Please design the hook-side half of our one-hand bypass pruner, 100,000 a year, for wet outdoor use. Datum: pivot axis and rubbing plane, jaws shut toward +y, this handle on +x (mm).

- Blade half: 6 thick, opens 40°. Shut, its edge has crossed to (−14, 41); its tip is at (4, 62).
- Pivot: M6 bolt screwed into this half, nut outside.
- Spring: bore 9.6, wire 1.2, axis y −29, 30 long shut, centred on x 0. The blade half's stop flat is at x 0.
- Latch: bow 1.2 thick, 2.4 wide, inner face 12.2 from its pivot at (−5, −42.5); it swings up to lock and holds 20 N.
- Grip socket: from (14.6, −42.4), leaning out 1.7°; 8.1 × 10.4, tapering to 5.3 × 6.6 at 100 deep, for a press fit. A slot 4.6 wide in its inner wall, down to y −47.3, takes the latch lug. Inner windows 5.6 × 3.6 start 52 and 88 down.

Loads: 300 N at y −100, 1,200 N at y 25.

The 30 N·m from the hand passes from a thick handle into a thin jaw, with a stud and a lug on the way. I drop forge it in 42CrMo4, with 7° of draft, and harden only the jaw. Bare, this steel would rust in the wet, so the half is nickel plated.

The plate is 6 mm thick, which leaves about 5 mm of M6 thread behind a countersink that holds grease. Ahead of the pivot area only a land along the concave edge touches the blade. It rises 0.16 mm toward the tip, so the edges press where they cross. The edge itself is steep, 70 to 80°, because it supports the stem while the blade cuts.

The neck is 11 mm thick and centred on the rubbing plane. Its stud is milled flat at x 0 as the closing stop, and pips 10.2 mm across keep the 9.6 mm coil on. A 3 mm notch, open downward, turns the lug into the catch; its undercut makes the spring draw the bow in. Two 0.8 mm barbs on the tang hold the grip.

The part in CadQuery (millimetres):

```python
"""Hook half. Faced, set and edged, with the pivot's thread and the latch notch."""

import cadquery as cq
from math import atan2, copysign, degrees, radians, sin, tan

FORGE_DRAFT = 7
FACE_STOCK = 1  # forged onto each face that is milled
PLATE_T = 6  # at the pivot
HOOK_TAPER = (30, 4)
SHANK = [(-12.5, -10.5, 2), (-6, -18.6, 2), (7, -19.7, 20), (14.2, -22.5, 2), (17.5, -14.9, 2), (8.3, -7.5, 12)]
HOOK_WAIST = [(-19.7, 12, 42), (-10, -3.5, 8)]
HOOK = [(8.3, 5.8, 2), (-6.6, 13.7, 18), (-6.6, 46.6, 46), (7.3, 61.8, 2), (2.5, 65.3, 3), (-19.2, 49.5, 47),
        *HOOK_WAIST, *SHANK]
HOOK_EDGE = [(13, 4.8, 0), (-7.2, 13.2, 16), (-4.6, 46.2, 36), (17, 62, 0)]
HOOK_ANGLE, HOOK_TILT, HOOK_EDGE_Z = 60, (7, -20), -1  # ground tilted, for an edge of 70 to 80 degrees
HOOK_BACK = [(5.5, 70, 0), (-19.2, 48.5, 47), *HOOK_WAIST, (-16.5, -14, 0)]
HOOK_TIP = [(10, 60.8, 0), (-2, 68.5, 0)]
BACK_ANGLE, RIM = 50, 1.4  # the forged slopes begin above a rim
RIDE, RELIEF = (0, -21, 15), 0.7  # the rubbing faces end in an arc behind the pivot
HOOK_PAD = [RIDE, (90, 69, 0), (9.5, 69, 0), (-9.8, 47.8, 49), (-9.8, 12, 3),
            (-26, 5, 0)]  # only a land along the hook's edge touches the blade
SET_FROM, SET_ANGLE = 10, 0.2  # that land rises 0.16 toward the tip, so that the edges press where they cross
NECK_ANGLE, RUN_OUT_AT, RUN_OUT_ANGLE = -30, 16, 22  # the outer face runs out toward the neck
FACED_FROM, FACED_TO = (-45, -19.5), (16.5, 70)  # what is milled and ground, square to the neck
STUD_Y, STUD_ROOT_R, STUD_TIP_R, SEAT_X = -29, 3.7, 3.2, 15  # shut, the studs are in line and the seats parallel
NECK = [(30.3, -24.8, 14.5), (10.4, -9.6, 3), (4.6, -18.6, 3), (SEAT_X, -22.7, 2), (SEAT_X, -35.6, 6)]
NOSE_AT, NOSE_R, NOSE_LEAN, NOSE_FILLET = (15.5, -18.6), 5.3, 15, 3  # the neck rises from the shank's inner face
SCOOP_X, SCOOP_R, SCOOP_DEPTH = 11, 8.5, 4  # its faces fall toward the stud
STOP_STOCK = 0.7  # milled off each stud's tip; the two flats meet as the closing stop
PIP_X, PIP_D, PIP_TOP = 11, 4.4, 5.1  # the spring's end coils are twisted on behind the pips
LUG_END = -47
LUG = [(0.6, -38, 4.3), (0.6, LUG_END, 4.3), (15, LUG_END, 2), (19, -32.8, 2), (12, -38, 6)]
NECK_T, LUG_T = 11, 4
TANG_AT, TANG_W, TANG_L, TANG_LEAN, TANG_TAPER = (14.6, -42.4), 8.2, 100, 1.7, 0.8
THIN_FROM, THIN_ANGLE = 12, 1.1  # its faces taper from the bow on
TANG = cq.Location((*TANG_AT, 0), (0, 0, 1), TANG_LEAN)
BARBS, BARB_L, BARB_H, BARB_T = (52, 88), 5, 0.8, 3  # snap into windows in the grip's spine
BARB = [(-BARB_H, 0, 0.4), (BARB_H, -2 * BARB_L, 0.4), (2, -2 * BARB_L, 0.4), (2, 0, 0.4)]
THREAD_D = 6
GREASE_D = 7.8
CATCH_X, NOTCH_W, NOTCH_Y, UNDERCUT = 5.7, 3, -43, 0.45  # the opening spring draws the bow up into the notch
NOTCH = [(4.3, -51, 0), (CATCH_X + UNDERCUT + NOTCH_W / 2, -46.7, 2), (CATCH_X + NOTCH_W / 2, NOTCH_Y, 0)]


def sides(corners):
    """Each corner's point and radius, with the directions back to the last corner and ahead to the next."""
    points = [cq.Vector(x, y, 0) for x, y, _ in corners]
    for i, point in enumerate(points):
        back = (points[i - 1] - point).normalized()
        ahead = (points[(i + 1) % len(points)] - point).normalized()
        yield point, corners[i][2], back, ahead


def path(corners, z=0, close=False):
    """Lines from corner to corner, each corner rounded to its radius."""
    rounds = []
    for point, radius, back, ahead in sides(corners):
        point = point + cq.Vector(0, 0, z)
        if radius:
            half = back.getAngle(ahead) / 2
            run = radius / tan(half)
            middle = (back + ahead).normalized() * (radius / sin(half) - radius)
            rounds.append([point + back * run, point + middle, point + ahead * run])
        else:
            rounds.append([point])
    edges = []
    for i, points in enumerate(rounds):
        if i or close:
            edges.append(cq.Edge.makeLine(rounds[i - 1][-1], points[0]))
        if len(points) == 3:
            edges.append(cq.Edge.makeThreePointArc(*points))
    return edges


def inset(corners, distance):
    """The corners of a counterclockwise outline, moved inward."""
    moved = []
    for point, radius, back, ahead in sides(corners):
        turn = ahead.cross(back).z  # negative at a hollow corner
        point = point + (back + ahead) * (distance / turn)
        moved.append((point.x, point.y, radius and radius - copysign(distance, turn)))
    return moved


def wall(low, high):
    """The flat or conical face between an edge of the foot and the one above it."""
    if low.geomType() == "LINE":
        points = [low.startPoint(), low.endPoint(), high.endPoint(), high.startPoint()]
        return cq.Face.makeFromWires(cq.Wire.makePolygon(points, close=True))
    center = low.arcCenter()
    middle = low.positionAt(0.5) - center
    angle = degrees(low.Length() / low.radius())
    start = degrees(atan2(middle.y, middle.x)) - angle / 2
    cone = cq.Solid.makeCone(low.radius(), high.radius(), high.arcCenter().z - center.z, angleDegrees=angle)
    return cq.Workplane(obj=cone.moved(cq.Location(center, (0, 0, 1), start))).faces("%CONE").val()


def above(place):
    """All the room above a plane."""
    return cq.Workplane(cq.Plane(place)).box(400, 400, 50, centered=(True, True, False))


def drafted(corners, height, edge_r=0, roof=None):
    """What one die half forms: a face raised with draft, up to a sloping roof if it has one, its top edge rounded."""
    foot = path(corners, close=True)
    top = path(inset(corners, height * tan(radians(FORGE_DRAFT))), height, close=True)
    faces = [wall(low, high) for low, high in zip(foot, top)]
    faces += [cq.Face.makeFromWires(cq.Wire.assembleEdges(edges)) for edges in (foot, top)]
    part = cq.Workplane(obj=cq.Solid.makeSolid(cq.Shell.makeShell(faces)))
    if roof:
        part = part.cut(above(roof))
    if edge_r:
        upper = part.faces().filter(lambda f: f.normalAt().z > 0.9).vals()
        edges = [edge for face in upper for edge in face.Edges()]
        rim = [edge for edge in edges if sum(edge.isSame(other) for other in edges) == 1]
        part = part.newObject(rim).fillet(edge_r)
    return part


def slope(edge, angle, z=0, rise=PLATE_T):
    """The metal above a slope that rises from z on the left of an edge."""
    (x, y, _), (next_x, next_y, _) = edge[:2]
    along = cq.Vector(next_x - x, next_y - y, 0)
    start = cq.Plane(cq.Vector(x, y, z), cq.Vector(0, 0, 1).cross(along), along)
    return (
        cq.Workplane(start)
        .polyline([(-3, 0), (0, 0), (rise / tan(radians(angle)), rise), (-3, rise)])
        .close()
        .sweep(cq.Wire.assembleEdges(path(edge, z)))
    )


def tang_edge(along, side):
    """A place on the tang's inner (-1) or outer (1) edge."""
    return TANG * cq.Location((side * (TANG_W / 2 - along * tan(radians(TANG_TAPER))), -along, 0))


def tang(neck, length):
    """The upper half of a neck that runs on, without a step, into a straight tapered tang."""
    ends = (0, -1, 8), (length, -1, 2.5), (length, 1, 2.5), (0, 1, 16)
    corners = [(*tang_edge(along, side).toTuple()[0][:2], radius) for along, side, radius in ends]
    roof = TANG * cq.Location((0, THIN_FROM, NECK_T / 2), (1, 0, 0), THIN_ANGLE)
    return drafted(neck + corners, NECK_T / 2, 2, roof=roof)


def handle():
    """Bowed neck with the spring's seat and stud, latch lug and barbed tang: the same on both forgings."""
    tip_x = STUD_TIP_R - STOP_STOCK
    fittings = (
        cq.Workplane(origin=(0, STUD_Y, -STUD_ROOT_R * sin(radians(FORGE_DRAFT))))  # sunk, for draft at the parting
        .moveTo(-STOP_STOCK, 0)
        .lineTo(SEAT_X + 4, 0)
        .lineTo(SEAT_X + 4, STUD_ROOT_R + 1)
        .lineTo(SEAT_X - 1, STUD_ROOT_R)
        .lineTo(tip_x, STUD_TIP_R)
        .threePointArc(
            (tip_x - STUD_TIP_R * sin(radians(45)), STUD_TIP_R * sin(radians(45))),
            (-STOP_STOCK, 0),
        )
        .close()
        .revolve(360, (0, 0, 0), (1, 0, 0))
        .intersect(above(cq.Location((0, 0, 0))))
    )
    pip_top_r = PIP_D / 2 - PIP_TOP * tan(radians(FORGE_DRAFT))
    pip = cq.Solid.makeCone(PIP_D / 2, pip_top_r, PIP_TOP, cq.Vector(PIP_X, STUD_Y, 0))
    fittings = fittings.union(cq.Workplane(obj=pip).faces(">Z").edges().fillet(1.5))
    fittings = fittings.union(drafted(LUG, LUG_T / 2, 1.5))
    barb = drafted(BARB, BARB_T / 2).val()
    for along in BARBS:
        fittings = fittings.union(cq.Workplane(obj=barb.moved(tang_edge(along, -1))))
    fittings = fittings.mirror("XY", union=True)

    scoop = cq.Solid.makeCone(0, SCOOP_R, SCOOP_DEPTH, cq.Vector(SCOOP_X, STUD_Y, NECK_T / 2 - SCOOP_DEPTH))
    part = tang(NECK, TANG_L).cut(cq.Workplane(obj=scoop)).mirror("XY", union=True)

    high = NECK_T / 2 + RELIEF + 0.1
    room = [(2 * NOSE_R, 0, 0), (NOSE_R, 0, NOSE_FILLET), (NOSE_R - high * tan(radians(NOSE_LEAN)), -high, 1.5),
            (1, -high, 0), (2 * NOSE_R, -NECK_T, 0)]
    around_nose = (
        cq.Workplane(obj=cq.Wire.assembleEdges(path(room, close=True)))
        .toPending()
        .revolve(180, (0, 0, 0), (0, 1, 0))
        .rotate((0, 0, 0), (0, 1, 0), 60)
        .rotate((0, 0, 0), (1, 0, 0), 90)
        .translate((*NOSE_AT, RELIEF))
    )
    return part.cut(around_nose).union(fittings)


def forging(jaw, taper, pad, slopes):
    """A half as it leaves the dies, with stock on both faces of its plate."""
    roof = cq.Location((0, taper[0], PLATE_T - RELIEF), (1, 0, 0), -taper[1])
    part = drafted(jaw, PLATE_T + FACE_STOCK - RELIEF, 1, roof=roof).translate((0, 0, RELIEF))
    run_out = (cq.Location((0, 0, 0), (0, 0, 1), NECK_ANGLE)
               * cq.Location((RUN_OUT_AT, 0, PLATE_T), (0, 1, 0), RUN_OUT_ANGLE))
    part = part.cut(above(run_out))
    for metal in slopes:
        part = part.cut(metal)
    raised = drafted(jaw, RELIEF + FACE_STOCK).intersect(drafted(pad, PLATE_T))
    return part.union(raised.mirror("XY", (0, 0, RELIEF / 2))).union(handle())


def facing():
    """What mill and grinder take off both faces of a jaw, and off the tip of the stud."""
    part = cq.Workplane(origin=(-1, STUD_Y, 0)).box(2, 2 * STUD_TIP_R, 2 * STUD_TIP_R)
    for z in (-2, PLATE_T):
        part = part.union(
            cq.Workplane()
            .box(FACED_TO[0] - FACED_FROM[0], FACED_TO[1] - FACED_FROM[1], 2, centered=False)
            .translate((*FACED_FROM, z))
            .rotate((0, 0, 0), (0, 0, 1), NECK_ANGLE)
        )
    return part


def hook_forging():
    return forging(HOOK, HOOK_TAPER, HOOK_PAD, [slope(edge, BACK_ANGLE, RIM) for edge in (HOOK_BACK, HOOK_TIP)])


land = (
    cq.Workplane()
    .box(70, 70, 1, centered=False)
    .rotate((0, 0, 0), (1, 0, 0), -SET_ANGLE)
    .translate((FACED_FROM[0], SET_FROM, 0))
    .rotate((0, 0, 0), (0, 0, 1), NECK_ANGLE)
)
ground = (
    slope(HOOK_EDGE, HOOK_ANGLE, HOOK_EDGE_Z, rise=18)
    .rotate((0, 0, 0), (1, 0, 0), -HOOK_TILT[0])
    .rotate((0, 0, 0), (0, 1, 0), -HOOK_TILT[1])
)
notch = (  # turns the lug into the catch
    cq.Workplane(obj=cq.Wire.assembleEdges(path(NOTCH)).offset2D(NOTCH_W / 2)[0])
    .toPending()
    .extrude(NECK_T, both=True)
)

part = hook_forging().cut(facing().cut(land)).cut(ground).cut(notch)

# the thread's hole, countersunk from the inner face
result = part.copyWorkplane(cq.Workplane("YX")).cskHole(THREAD_D, GREASE_D, 90)
```
